Design the rear closure of a hollow servo motor in a robot joint; 1,600 are needed a year. Datum is the rear face of the motor housing, 130 mm outside and 115 mm bore, with four M4 threads on a 122.5 mm circle at 45°. All angles and x, y are as seen from the motor's side. The part carries the rotor's rear ball bearing, 30 x 42 x 7 mm, which lies from 2.5 mm inside the datum to 4.5 mm behind it. The windings end 2.5 mm inside. Behind it mount an 8 Nm brake (three M4 screws on 88 mm, first at 30°), three M3 board posts (on 80 mm, first at 60°) and a heat conductor (M3 screws at x, y = 2, 53.2 and -22, 48.4). Motor leads leave at radius 44 mm, 0°, in a 9 mm bush. Stay within 7 mm behind the datum.

The bearing must run true to the stator's bore, so the cap is turned from 6061-T6 with bearing seat and pilot cut in one chucking. Aluminium also takes the heat from the conductor behind it.

The disc is 130 mm across and 6 mm thick. A 114.96 mm pilot enters the housing by 2 mm, which leaves 0.5 mm to the windings and makes 8 mm of metal for the brake, post and heat conductor threads.

The bearing seat is 42.04 mm wide, which leaves room for a bonded fit. It is 7.2 mm deep for a 7 mm bearing, so the 1.3 mm lip behind doesn't press on it. The lip opens at 38 mm for the shaft.

The four cap screws sit in the middle of the housing's 7.5 mm wall. At 8 Nm the three brake screws share 8 / 0.044 = 182 N, a light load for M4.

CAD program (CadQuery, mm):

```python
"""Large bearing cap. z = 0 is the mouth of the joint's shell; the datum, the motor housing's rear face, lies at z = -121.5, and behind it is toward -z."""

import math
import cadquery as cq

PLAY = 0.04  # of a pilot in a turned bore, and of a bonded seat
END_PLAY = 0.2
LEAD_IN = 0.5
EDGE = 0.3
BALL_BEARING_W = 7
CAP_PILOT = 2
CAP_LIP = 1.5
SINK_SCREWS = (2, -22)

seat = 42  # outside of the rear bearing
stator = 115
motor_body = 130
cap = 6
sink_bore = 101

housing_back = -121.5
cap_back = housing_back - cap
rear_bearing = cap_back + CAP_LIP
boss = rear_bearing + BALL_BEARING_W
pilot = housing_back + CAP_PILOT
sink_screws = [(x, math.sqrt((sink_bore / 2 + 2.7) ** 2 - x * x)) for x in SINK_SCREWS]

seat_r = (seat + PLAY) / 2
pilot_r = (stator - PLAY) / 2
body_r = motor_body / 2

# Radius and z of each corner of the turned outline
outline = [
    (seat_r, boss - EDGE),
    (seat_r + EDGE, boss),
    ((seat + 4) / 2, boss),
    ((seat + 5) / 2, pilot),
    (pilot_r - LEAD_IN, pilot),
    (pilot_r, pilot - LEAD_IN),
    (pilot_r, housing_back),
    (body_r - EDGE, housing_back),
    (body_r, housing_back - EDGE),
    (body_r, cap_back + EDGE),
    (body_r - EDGE, cap_back),
    ((seat - 4) / 2, cap_back),
    ((seat - 4) / 2, rear_bearing - END_PLAY),
    (seat_r, rear_bearing - END_PLAY),
]

part = cq.Workplane("XZ").polyline(outline).close().revolve(360, (0, 0, 0), (0, 1, 0))

back = cq.Plane.XY((0, 0, cap_back))

# cap screws
part = part.copyWorkplane(cq.Workplane(back)).polarArray(122.5 / 2, 45, 360, 4).circle(4.5 / 2).cutThruAll()
# motor leads
part = part.copyWorkplane(cq.Workplane(back)).pushPoints([(44, 0)]).circle(9 / 2).cutThruAll()
# brake screws
part = part.copyWorkplane(cq.Workplane(back)).polarArray(88 / 2, 30, 360, 3).circle(4 / 2).cutThruAll()
# board posts
part = part.copyWorkplane(cq.Workplane(back)).polarArray(80 / 2, 60, 360, 3).circle(3 / 2).cutThruAll()
# heat sink screws
part = part.copyWorkplane(cq.Workplane(back)).pushPoints(sink_screws).circle(3 / 2).cutThruAll()

result = part
```
